- Turns in a prosthetic palm and draws a nut that shuts the little finger.
- Datum: the face where motor plate and chassis meet. The gear is on the plus side, the nut on the minus side.
- Gear: 3 mm wide, from +2.5 to +5.5; D-shaped bore, 3.02 mm with a flat 1.02 mm from its axis.
- Bush: bore 4.02 mm, from -0.8 to +2.
- Thrust ball bearing: 4 x 9 x 4 mm, from -5.9 to -1.9, seated on the chassis at -5.9.
- Nut: No. 6-32 UNC (0.794 mm lead), 7 mm of thread. That thread lies from -6.3 to -13.3 with the finger shut, and from -19 to -26 with it open.
- With the finger shut, a link's eye begins at -24.0.
- Pull toward the nut: up to 925 N, where a fuse in the finger gives way. Torque 0.104 N m.
- Greased, inside the seals. 200 a year.

All features share one axis, so the screw is turned from stainless 303 bar in one piece, with one flat milled for the gear.

A collar 7.5 mm across and 1 mm thick presses on the bearing, which passes the pull to the chassis. It stands 0.1 mm off the bush, which is the end play. The journals are 3.97 mm. The gear's stub is 2.98 mm with its flat 1 mm from the axis.

The thread ends at -5.9 in a relief 2 mm long and 2.4 mm across, just under the thread's core, so the tool can run out. This is the weakest section: 925 N on 4.5 mm² is 205 MPa, and the torque adds 38 MPa of shear. Together they equal a pull of 215 MPa, below the roughly 240 MPa at which annealed 303 yields.

The tip stops at -23.6 to clear the link's eye with the finger shut. The price is that the open finger's nut holds on only about 4 mm of full thread.

CAD program (CadQuery, mm):

```python
"""Little lead screw."""

import cadquery as cq

RUN = 0.03
SCREW_L = 23.6
GEAR_W = 3
SHAFT_FLAT = 1
PLATE_T, GEAR_GAP = 2, 0.5
SCREW_D = 4
THREAD_D = 3.505
THRUST = (4, 9, 4)
SCREW_FLANGE = 0.8
SCREW_COLLAR = (7.5, 1)
END_PLAY = 0.1
THRUST_SEAT = SCREW_FLANGE + END_PLAY + SCREW_COLLAR[1] + THRUST[2]

GEAR_Z = PLATE_T + GEAR_GAP
GEAR_STUB = [(1.49, GEAR_Z), (1.49, GEAR_Z + GEAR_W - 0.3), (1.19, GEAR_Z + GEAR_W), (0, GEAR_Z + GEAR_W)]
JOURNAL, COLLAR_R = SCREW_D / 2 - 0.015, SCREW_COLLAR[0] / 2
FINGER_COLLAR = (THRUST[2] - THRUST_SEAT, THRUST[2] - THRUST_SEAT + SCREW_COLLAR[1])
THREAD_END = -THRUST_SEAT


def screw_profile(tip, root, relief, collar):
    return [*tip, (tip[-1][0], relief[0]), (root, relief[0]), (root, relief[1]), (JOURNAL, relief[1]),
            (JOURNAL, collar[0]), (COLLAR_R, collar[0]), (COLLAR_R, collar[1]), (JOURNAL, collar[1]), (JOURNAL, GEAR_Z), *GEAR_STUB]


profile = screw_profile(
    [(0, -SCREW_L), (1.4, -SCREW_L), ((THREAD_D - RUN) / 2, 0.5 - SCREW_L)],
    1.2,
    (THREAD_END, THREAD_END + 2),
    FINGER_COLLAR,
)

screw = cq.Workplane("XZ").polyline(profile).close().revolve(360, (0, 0), (0, 1))

flat = (
    cq.Workplane("XY")
    .box(3 - SHAFT_FLAT, 6, GEAR_W, centered=(False, True, False))
    .translate((SHAFT_FLAT, 0, GEAR_Z))
)

result = screw.cut(flat)
```
